After charging, the M6 filling port in the side of a 45.2 mm gas spring has to be closed again as a second barrier behind its valve. The port opens in a flat-floored notch, 11 mm wide and 4 mm deep at its middle, and nothing may stand out of the cylinder's round. From the notch's floor inward there is a pocket 6.8 mm across and 1.6 mm deep for a 5 × 1 mm O-ring, then the thread; the valve begins at 6.6 mm. Should the valve leak, 480 bar on the pocket pushes with 1.74 kN. Toolrooms remove and refit the part with a hexagon key at each recharge. The yearly number is 8,000.

The head is 9.5 mm across and 3.5 mm high, so it turns freely in the notch and lies 0.5 mm below the round at its middle. A 1.5 mm chamfer keeps its rim inside the curve as well. The head seats on the notch's floor, which sets the depth.

Below it a plain neck, 5.2 mm across and 1.5 mm long, carries the O-ring. The neck leaves 0.8 mm to the pocket's wall, a 20% squeeze. The M6 thread ends 6 mm down, 0.6 mm short of the valve.

A leak's 1.74 kN over the thread's core of about 18 mm² is 97 MPa, little for 23MnB4 tempered to class 10.9; that strength is there for the 3 mm socket, which is used at every recharge. At 8,000 a year I cold head the plug with its socket, 2.5 mm deep, roll thread and neck, and blacken it.

The part in OpenSCAD (millimetres):

```openscad
// Port plug.

$fn = 96;

BREAK = 0.2;
M6 = 6;
THREAD_CHAMFER = 0.6;
PLUG_R = 4.75;
PLUG_H = 3.5;
PLUG_CHAMFER = 1.5;
PLUG_KEY = 3;
KEY_DEPTH = 2.5;
PLUG_L = 6;
PLUG_NECK_R = 2.6;  // carries the O-ring
PLUG_NECK_L = 1.5;

eps = 0.01;

function arc(center, r, start, end, steps = 16) = [
    for (i = [0 : steps])
        let (a = start + (end - start) * i / steps)
        center + r * [cos(a), sin(a)]
];

module body() {
    rotate_extrude()
        polygon(concat(
            [
                [0, -PLUG_L],
                [M6 / 2 - THREAD_CHAMFER, -PLUG_L],
                [M6 / 2, -PLUG_L + THREAD_CHAMFER],
                [M6 / 2, -PLUG_NECK_L],
                [PLUG_NECK_R, -PLUG_NECK_L]
            ],
            arc([PLUG_NECK_R + BREAK, -BREAK], BREAK, 180, 90),
            arc([PLUG_R - BREAK, BREAK], BREAK, -90, 0),
            [
                [PLUG_R, PLUG_H - PLUG_CHAMFER],
                [PLUG_R - PLUG_CHAMFER, PLUG_H],
                [0, PLUG_H]
            ]
        ));
}

// Hex socket with a rounded rim: the profile is drawn across the flats,
// then stretched to the corners and swept in six sides.
module key() {
    rotate_extrude($fn = 6)
        scale([1 / cos(30), 1])
            polygon(concat(
                [
                    [0, PLUG_H - KEY_DEPTH],
                    [PLUG_KEY / 2, PLUG_H - KEY_DEPTH]
                ],
                arc([PLUG_KEY / 2 + BREAK, PLUG_H - BREAK], BREAK, 180, 90),
                [
                    [PLUG_KEY / 2 + BREAK, PLUG_H + eps],
                    [0, PLUG_H + eps]
                ]
            ));
}

difference() {
    body();
    key();
}
```
